Below each rotor of a crop drone hangs a spray head of about 0.4 kg that spins at 16,000 rpm, and this part carries it from the motor housing's flat underside. With the rotor's axis as origin and x outward, the housing offers M5 threads at (10, ±37) mm and a cable hole at the centre; cooling fins begin at y = ±52 and end at x = -34 mm, and a valve beside the part comes as close as x = 48.5 mm. The head's tube, 52 mm outside and 49 mm inside, starts 98 mm down on the rotor's axis and is held by two M3 screws 8 mm below its upper end; at full thrust it pulls with 13 N, liquid fertilizer drips on everything, and 8,000 are needed a year.

Both M5 screws lie on one line across the arm, so the foot has to stop the head from rocking along it. A hollow box, 76 x 57 mm at the top, bears 38 mm to each side of that line. It ends just short of the valve and tapers away from it by 1°.

Ears 4 mm thick carry the screws and stay clear of the fins. The box is 98 mm tall with 2.5 mm walls, open at the top and through the bottom, so the motor's cable runs inside.

Below it an 18 mm spigot, 48.8 mm across, enters the tube. Its wall is 4.2 mm thick to hold two M3 inserts, whose holes are drilled in a jig. PA6-GF30 is stiff and light and does not corrode in liquid fertilizer. At 8,000 a year a mould pays.

The model, in CadQuery:

```python
"""Atomizer mount. The rotor's axis is the z axis, and the motor housing's underside lies at z = -31."""

import cadquery as cq

SHELL_T = 2.5
PAN_Z = (-31, -12.5)
MOUNT_SCREW = (10, 37)
MOUNT_X, MOUNT_W, MOUNT_Z, MOUNT_EAR_T, MOUNT_SPIGOT, ATOMIZER_SCREW_Z = (-28, 48), 57, -129, 4, 18, -137
ATOMIZER_D = 52
ATOMIZER_WALL = 1.5


def down(z, x=0):
    """A workplane at height z that faces down."""
    return cq.Workplane(cq.Plane(origin=(x, 0, z), xDir=(1, 0, 0), normal=(0, 0, -1)))


def plan(inset):
    """The housing's rounded outline, moved inward by the inset."""
    length = MOUNT_X[1] - MOUNT_X[0] - 2 * inset
    return cq.Sketch().rect(length, MOUNT_W - 2 * inset).vertices().fillet(12 - inset)


top, r, t = PAN_Z[0], ATOMIZER_D / 2 - ATOMIZER_WALL - 0.1, SHELL_T
mid_x = sum(MOUNT_X) / 2

# Housing, screw ears and spigot
body = down(top, mid_x).placeSketch(plan(0)).extrude(top - MOUNT_Z, taper=1)
ears = down(top, MOUNT_SCREW[0]).slot2D(2 * MOUNT_SCREW[1] + 22, 22, 90).extrude(MOUNT_EAR_T, taper=2)
spigot = down(MOUNT_Z).circle(r).extrude(MOUNT_SPIGOT, taper=0.5)
body = body.union(ears).union(spigot)

# Cavity and the bore through the spigot
cavity = down(top, mid_x).placeSketch(plan(t)).extrude(top - MOUNT_Z - t, taper=1)
bore = down(MOUNT_Z + t).circle(r - 4.2).extrude(MOUNT_SPIGOT + t, taper=0.5)
body = body.cut(cavity).cut(bore)

# Mounting screw holes, wider towards the top
for s in (1, -1):
    hole = (
        cq.Workplane("XY", origin=(MOUNT_SCREW[0], s * MOUNT_SCREW[1], top - MOUNT_EAR_T))
        .circle(2.75)
        .extrude(MOUNT_EAR_T, taper=-1)
    )
    body = body.cut(hole)

# Atomizer screw holes, across both sides of the spigot
screws = (
    cq.Workplane("XZ", origin=(0, 0, ATOMIZER_SCREW_Z))
    .circle(4 / 2)
    .extrude(ATOMIZER_D / 2, both=True)
)

result = body.cut(screws)
```
